Soup and cleaning water can run across the steel top plate of a restaurant robot, and under its lidar there is a 28 mm cable hole straight above the computer; this piece keeps the hole dry. The lidar has a flat round base of 76 mm centred on the hole, held from below by four M3 screws on a 40 mm square, and it must sit level and firmly enough for its scan to stay flat. One goes in each of 1,500 robots a year.

The seal lies between two flat faces that four screws pull together, so a flat ring is all it takes. It is die cut from 1 mm closed-cell neoprene sponge of a soft grade, which stands up to washing water and splashes of grease.

The ring covers the lidar's whole base, 76 mm outside and 28 mm inside. Its four 7.5 mm holes each take a screw and an M3 washer, 7 mm across and 0.5 mm thick, which is dropped in before the lidar goes on. Full cover leaves 6 mm of sponge outside each of these holes and 10.5 mm inside, so it keeps water from the screws as well as from the cable hole.

Solid rubber wouldn't seal here. At 1 mm thick, gripped across a face 24 mm wide, it can hardly bulge, so a squeeze of 15% would take tens of N/mm². Four M3 screws at about 800 N each give 0.8 N/mm² on the 3,880 mm² of a solid ring with plain 3.4 mm screw holes, which squeezes it by less than 1%. It couldn't fill any unevenness of the two faces, and water could creep through to the hole.

Sponge gives by closing its cells, so it has no need to bulge. To squeeze it to half its thickness takes about 0.2 N/mm² at most, or 750 N on its 3,740 mm², and the screws have 3,200 N. The rest clamps the lidar down on the four washers, which set the gap at 0.5 mm and hold it level and firm. Where uneven faces stand 0.2 mm further apart, the sponge is still squeezed by 30%.

The model, in CadQuery:

```python
"""Lidar gasket."""

import cadquery as cq

LIDAR_D = 76
LIDAR_SCREWS = (40, 40)
LIDAR_HOLE = 28
GASKET_T = 1  # closed-cell neoprene sponge, squeezed to 0.5 in place
WASHER_HOLE = 7.5  # room for an M3 washer, 7 x 0.5, which sets the gap

result = (
    cq.Workplane("XY")
    .circle(LIDAR_D / 2)
    .circle(LIDAR_HOLE / 2)
    .extrude(GASKET_T)
    .faces(">Z")
    .workplane(origin=(0, 0, GASKET_T))
    .rarray(*LIDAR_SCREWS, 2, 2)
    .hole(WASHER_HOLE)
)
```
